Two identical pieces close round the stems of a robot's ears and form the drum that carries its eye pictures. We need 80,000 a year. Datum: drum axis x, middle x = 0.

Pictures show through windows at x = ±16 to ±36; window walls stand 28 mm from the axis. There are four expressions, a quarter turn apart. The ear stems are 12 mm thick, reach in to x = ±47 and have a 2.9 mm cross hole at x = ±52.5; ears drive the drum and are pulled with 70 N. The stems turn in the head's side walls, whose inner faces are at x = ±62.

A pawl, x 3.5 to 11.5, comes down parallel to a plane through the axis. Its flat foot starts 9.6 mm above the axis, 5.3 to 9.5 mm in front of it, travels 14.5 mm and pushes with up to 9 N. At the end of that stroke the stem of the pawl's plunger, x -1 to 1, is 5.1 mm above the axis. At rest the drum must turn freely both ways. A leaf spring with a square nose, x -11.5 to -2.5, presses from behind, its nose 5.3 mm from the axis at each expression. It must pull the drum home from 35° off.

The ears can't be threaded into a closed drum, so the halves are cemented round them. That asks for ABS, which solvent cement welds. Each half is injection moulded and parted on its seam.

- **One mould:** in each band a 2.85 mm post stands 5.2 mm to one side of the axis and its socket 5.2 mm to the other, so a copy turned over fits. At 17 mm both would meet the band's wall about 3 mm from the middle of a picture, and the post, 3.8 mm thick there on a 1.2 mm wall, would leave a sink mark in the eye. At 5.2 mm they stand on the ribs, and the post's sink mark is hidden: seen from the front, its middle is 15 mm above or below the picture's, and the windows end at 12.3 mm. The socket's bore is cut through its rib.
- **Bands:** 54 mm diameter, 26 wide, 1.2 mm wall. Two ribs in each carry the wall of the 9 mm shaft through to the hub, so the drum sags little under the pawl.
- **Ears:** a 2.8 mm pin in each half enters the stem's cross hole. A 70 N pull gives 70 / (2 × 6.16) = 5.7 MPa.
- **Ratchet:** each half has two of the four teeth, which reach 10.5 mm. The pawl's nearest corner is √(5.3² + 9.6²) = 10.97 mm away, so it is clear at rest.
- **Cam:** each half has two of the four notches, between steep lobes that reach about 10.3 mm from the axis. The slope runs almost to the crest, so the leaf can pull from far off.

The model, in FreeCAD:

```python
"""Drum half. Half of the eye bands, ratchet, cam and hubs; two alike, located by posts, are cemented round the ears' stems.

Drawn with its seam level, on z = 0, and the robot's front at -y; at rest in the robot it is turned 45 degrees about x, its top toward the front."""

import math
import FreeCAD as App
import Part
from FreeCAD import Vector

DRAFT, RIB_DRAFT = 1, 0.55
SLOPE, RIB_SLOPE = math.tan(math.radians(DRAFT)), math.tan(math.radians(RIB_DRAFT))
PLAY, GRIP = 0.15, 3  # on the diameter of a locating post, and the length of a seat without draft
HEAD_W = 127
EYE_X = 26
EAR_X = HEAD_W / 2 + 0.5
EAR_STEPS = [(39.5, 10, 2), (31, 12.5, 1.2), (22, 14.5, 1.4)]  # diameter, height, edge radius
STEM_D, STEM_X, CROSS_PIN_D, CROSS_PIN_X = 12, 47, 2.8, 52.5  # the ear's journal
DRUM_D, BAND_W, DRUM_WALL, SHAFT_D, HUB_X = 54, 26, 1.2, 9, 61.2
DRUM_POST_Y, POST_D = 5.2, 3  # on the ribs, where a sink mark is out of the windows' sight
DRUM_RIB = 0.95  # two in each band carry the shaft's wall through to the hub's
RATCHET_X, CAM_X, DISC_T = 7.5, -7, 3.9
RATCHET_TIP, RATCHET_ROOT, RATCHET_LAND = 10.5, 4.9, 9  # RATCHET_LAND: degrees
CAM_LOBE = [(10.8, 0, 0.8), (8.1, 18, 8), (5.95, 34, 6), (4.8, 45, 0.6)]  # radius, degrees from the crest, rounding: steep enough to pull the drum home from 38 degrees


def outline(corners, inset=0):
    """A closed wire through corners (u, v, radius), drawn in by inset all round."""
    points = [Vector(c[0], c[1], 0) for c in corners]
    hand = math.copysign(1, sum(a.cross(b).z for a, b in zip(points, points[1:] + points[:1])))
    bends = []
    for before, at, after, corner in zip(points[-1:] + points, points, points[1:] + points[:1], corners):
        into, out = (at - before).normalize(), (after - at).normalize()
        turn = math.atan2(into.cross(out).z, into.dot(out))
        at = at + Vector(0, 0, hand).cross(into + out).normalize() * (inset / math.cos(turn / 2))
        radius = max(corner[2] - inset * math.copysign(1, turn * hand), 0.3) if corner[2] else 0
        leg = radius * abs(math.tan(turn / 2))
        middle = at + (out - into).normalize() * (radius * (1 / math.cos(turn / 2) - 1))
        bends.append((at - into * leg, middle, at + out * leg))
    edges = []
    for bend, following, corner in zip(bends, bends[1:] + bends[:1], corners):
        if corner[2]:
            edges.append(Part.Arc(*bend).toShape())
        edges.append(Part.LineSegment(bend[2], following[0]).toShape())
    return Part.Wire(edges)


def level(axis, at):
    """The sketch plane square to an axis: (y, z) on x, (x, y) on z."""
    if axis == "x":
        return App.Placement(Vector(at, 0, 0), App.Rotation(Vector(1, 1, 1), 120))
    return App.Placement(Vector(0, 0, at), App.Rotation())


def drafted(corners, axis, start, end, inset=0, draft=DRAFT):
    """An outline drawn along an axis from start, where it has its size, to end, where the draft has made it smaller."""
    narrowing = abs(end - start) * math.tan(math.radians(draft))
    first = outline(corners, inset).transformed(level(axis, start).toMatrix())
    last = outline(corners, inset + narrowing).transformed(level(axis, end).toMatrix())
    return Part.makeLoft([first, last], True, True)


def turned(corners, axis="z", at=(0, 0, 0)):
    """A profile of (radius, station), turned about an axis through at."""
    points = [Vector(r, 0, z) for r, z in corners]
    profile = Part.Face(Part.makePolygon(points + points[:1]))
    solid = profile.revolve(Vector(0, 0, 0), Vector(0, 0, 1), 360)
    place = App.Placement(Vector(*at), App.Rotation(Vector(0, 1, 0), 90 if axis == "x" else 0))
    return solid.transformed(place.toMatrix())


def rod(d, axis, start, end, at=(0, 0, 0), draft=0):
    """A round bar from start, where it has the diameter d, to end."""
    return turned([(0, start), (d / 2, start), (d / 2 - abs(end - start) * math.tan(math.radians(draft)), end), (0, end)], axis, at)


def frame(u0, u1, v0, v1):
    return [(u0, v0, 0), (u1, v0, 0), (u1, v1, 0), (u0, v1, 0)]


def post_profile(d, length):
    """A post that locates in its socket at its root and tapers off beyond."""
    r = (d - PLAY) / 2
    return [(r, 0), (r, GRIP - 0.2), (r - 0.15, length - 0.5), (r - 0.45, length), (0, length)]


def socket_profile(d, depth):
    return [(d / 2 + 0.3, 0), (d / 2, 0.4), (d / 2, GRIP), (d / 2 - (depth - GRIP) * SLOPE, depth)]


def ear_stem(sign, clearance=0):
    """Along x from the ear's top step, narrowing toward its end in the drum."""
    top = EAR_X + EAR_STEPS[-1][1] - 1
    return rod(STEM_D + 0.4 + 2 * clearance, "x", sign * top, sign * (STEM_X - clearance), draft=0.5)


def polar(radius, angle, corner=0):
    return radius * math.cos(math.radians(angle)), radius * math.sin(math.radians(angle)), corner


def drum_skin(inset=0):
    """Both eye bands on their shaft, above the drum's seam and a little past it."""
    bands = []
    for x in (-EYE_X, EYE_X):
        sides = drafted(frame(x - BAND_W / 2, x + BAND_W / 2, -40, 40), "z", -1 - inset, 40, inset)
        bands.append(rod(DRUM_D - 2 * inset, "x", x - 20, x + 20).common(sides))
    return rod(SHAFT_D - 2 * inset, "x", -EYE_X, EYE_X).fuse(bands).removeSplitter()


def drum_disc(corners, x):
    return drafted(corners, "x", x - 3, x + 3, draft=0).common(drafted(frame(x - DISC_T / 2, x + DISC_T / 2, -20, 20), "z", -1, 20))


ratchet = [polar(r, quarter + a) for quarter in range(0, 360, 90) for r, a in ((RATCHET_ROOT, 0.5), (RATCHET_TIP, 0.5), (RATCHET_TIP, RATCHET_LAND))]
lobe = CAM_LOBE + [(r, 90 - a, corner) for r, a, corner in CAM_LOBE[-2:0:-1]]
cam = [polar(r, quarter + a, corner) for quarter in range(0, 360, 90) for r, a, corner in lobe]

drum = drum_skin()
drum = drum.fuse([drum_disc(ratchet, RATCHET_X), drum_disc(cam, CAM_X)])
drum = drum.fuse([rod(STEM_D + 3.2, "x", sign * (EYE_X + BAND_W / 2 - 1), sign * HUB_X) for sign in (-1, 1)])
drum = drum.common(Part.makeBox(200, 100, 50, Vector(-100, -50, 0)))
drum = drum.cut(drum_skin(DRUM_WALL))
for sign in (-1, 1):
    drum = drum.cut(ear_stem(sign, 0.05))
    drum = drum.cut(rod(STEM_D - 1, "x", sign * EYE_X, sign * (STEM_X + 1)))
    cross_pin = turned([(0, 3.6), (CROSS_PIN_D / 2 - 0.4, 3.6), (CROSS_PIN_D / 2, 4.2), (CROSS_PIN_D / 2, 6.8), (0, 6.8)], "z", (sign * CROSS_PIN_X, 0, 0))
    post = turned([(0, 30), (1.7 + 30 * RIB_SLOPE, 30), (1.7, 0), *((r, -z) for r, z in post_profile(POST_D, 5))], "z", (sign * EYE_X, DRUM_POST_Y, 0))
    socket = turned([(0, 0), (0, 30), (2.6 + 30 * RIB_SLOPE, 30), (2.6, 0)], "z", (sign * EYE_X, -DRUM_POST_Y, 0))
    within = rod(DRUM_D - 1, "x", -50, 50)
    drum = drum.fuse([cross_pin, post.common(within), socket.common(within)])

ends = (EYE_X - BAND_W / 2, (SHAFT_D - DRUM_WALL) / 2), (EYE_X + BAND_W / 2, STEM_D / 2 + DRUM_RIB / 2)
ribs = [[(sign * x, side * (y + way * DRUM_RIB / 2), 0) for way in (-1, 1) for x, y in ends[::way]] for sign in (-1, 1) for side in (-1, 1)]
within = drum_skin(DRUM_WALL / 2)
drum = drum.fuse([drafted(corners, "z", 0, DRUM_D / 2, draft=-RIB_DRAFT).common(within) for corners in ribs])
bore = [(0, -1), (POST_D / 2 + 0.3, -1), *socket_profile(POST_D, 25), (0, 25)]  # through socket and rib, up to the band's wall
drum = drum.cut([turned(bore, "z", (sign * EYE_X, -DRUM_POST_Y, 0)) for sign in (-1, 1)])

result = drum.removeSplitter()
Part.show(result)
```
